Held to the eye, this part of a compass shows the scale through a prism and the target just above it. From its hinge axis, with y toward the compass and z up, it turns 180° on a 2 mm spring pin between knuckles 6 mm apart; in use it rests on a shoulder at z = 2.1, reaching to y = 3, above a bezel whose top is at 1.9, and folded away its outer face, at y = 1.25, lands on a screw head. A cover with the prism, 12.4 mm wide, 10.5 mm long and 8.2 mm high, stands at y = 4.8, z = 3.1, with two M1.6 threads 9.2 mm apart at z = 5.2 and, for the view of the target, a notch 2.4 mm wide in its top, down to z = 9.5; the light rises from the scale through y = 9.9 and leaves level at z = 7.3.

Both lines of sight cross one upright plate, so the housing is milled from a single piece of C360 brass and blackened to keep stray light down.

The plate is 14 mm wide and runs from y = 1.25 to 4.8, thick enough to sink the heads of the cover's screws; they are flush because this face is held to the eye. A 3.2 mm eye hole at z = 7.3 faces the prism. Above it a channel 2.4 mm deep thins the plate, and a 0.5 mm slit, open at the top, gives the sight line.

A shelf 1 mm thick closes the cover from below and passes 0.2 mm above the bezel. Its 5 mm hole at y = 9.9 lets the scale be seen. Prism and cover can be cemented together first and then screwed on.

The lug is 5.9 mm wide with a 2.02 mm bore, in which the spring pin rubs and holds the angle.

CAD program (CadQuery, mm):

```python
"""Prism housing."""

from math import cos, radians, sqrt, tan
import cadquery as cq

PLAY = 0.1
SCREW_HOLE = 1.8
HEAD_D = 3
HEAD_H = 1
WASHER_GAP = 0.45
KNUCKLE_R = 2
PIN_RUNS = 2.02  # the spring pin stays in the tighter outer knuckles and turns in this wider bore
FLAT_Y = 25
PRISM_Y = -31.8
BRACKET_T = 6.4
FOCUS_HEAD_H = 1.2
HEEL = 3
EYE_W, EYE_BACK, EYE_BOTTOM, LUG_W = 14, 4.8, 2.1, 6
EYE_D, EYE_H, CHANNEL_DEPTH, SLIT_W = 3.2, 7.3, 2.4, 0.5
HOOD_W = 12.4
HOOD_L = 10.5
NOSE_R = 16
NOSE_LAND = 0.2
SHELF_T = 1
HOOD_T = 0.8
READING_D = 5
PRISM_TIP = 7
HOOD_SCREW_PITCH, HOOD_SCREW_H = 9.2, 5.2
STEM_FRONT = -FLAT_Y - BRACKET_T - PRISM_Y
EYE_FRONT = WASHER_GAP + FOCUS_HEAD_H - STEM_FRONT  # folded, it lies on the focus screw
SHELF_TOP, HOOD_A = EYE_BOTTOM + SHELF_T, 45 - PRISM_TIP
HOOD_H = NOSE_LAND + HOOD_L * tan(radians(HOOD_A))
EYE_TOP, MIRROR_H = SHELF_TOP + HOOD_H, HOOD_H - HOOD_T / cos(radians(HOOD_A))
MIRROR_Y = EYE_BACK + (SHELF_TOP + MIRROR_H - EYE_H) / tan(radians(HOOD_A))
READING_Y = MIRROR_Y + (EYE_H - SHELF_TOP) * tan(radians(2 * PRISM_TIP))


def hood_plan():
    nose_y = EYE_BACK + HOOD_L
    side_y = nose_y - NOSE_R + sqrt(NOSE_R**2 - (HOOD_W / 2) ** 2)
    return (
        cq.Workplane("XY", origin=(0, 0, EYE_BOTTOM))
        .moveTo(-HOOD_W / 2, EYE_BACK)
        .lineTo(HOOD_W / 2, EYE_BACK)
        .lineTo(HOOD_W / 2, side_y)
        .threePointArc((0, nose_y), (-HOOD_W / 2, side_y))
        .close()
    )


eyepiece = cq.Workplane("XY", origin=(0, EYE_FRONT, EYE_BOTTOM)).box(
    EYE_W, EYE_BACK - EYE_FRONT, EYE_TOP - EYE_BOTTOM, centered=(True, False, False)
)
shelf = hood_plan().moveTo(0, READING_Y).circle(READING_D / 2).extrude(SHELF_T)
lug = (
    cq.Workplane("YZ")
    .moveTo(0, KNUCKLE_R)
    .lineTo(EYE_FRONT, KNUCKLE_R)
    .lineTo(EYE_FRONT, EYE_BOTTOM)
    .lineTo(HEEL, EYE_BOTTOM)
    .lineTo(HEEL, 0)
    .lineTo(KNUCKLE_R, 0)
    .threePointArc((-KNUCKLE_R / sqrt(2), -KNUCKLE_R / sqrt(2)), (0, KNUCKLE_R))
    .close()
    .moveTo(0, 0)
    .circle(PIN_RUNS / 2)
    .extrude((LUG_W - PLAY) / 2, both=True)
)
housing = eyepiece.union(shelf).union(lug)

# Eye hole, channel and sighting slit
above_eye = cq.Workplane("XY", origin=(0, 0, EYE_H))
channel = above_eye.slot2D(2 * (EYE_FRONT + CHANNEL_DEPTH), EYE_D, 90).extrude(EYE_TOP)
slit = above_eye.rect(SLIT_W, 2 * EYE_BACK).extrude(EYE_TOP)
housing = (
    housing.cut(channel)
    .cut(slit)
    .copyWorkplane(cq.Workplane("XZ", origin=(0, 0, EYE_H)))
    .pushPoints([(0, 0)])
    .hole(EYE_D)
    .copyWorkplane(cq.Workplane("XZ", origin=(0, EYE_FRONT, HOOD_SCREW_H)))
    .rarray(HOOD_SCREW_PITCH, 1, 2, 1)
    .cboreHole(SCREW_HOLE, HEAD_D + 2 * PLAY, HEAD_H)
)

result = housing
```
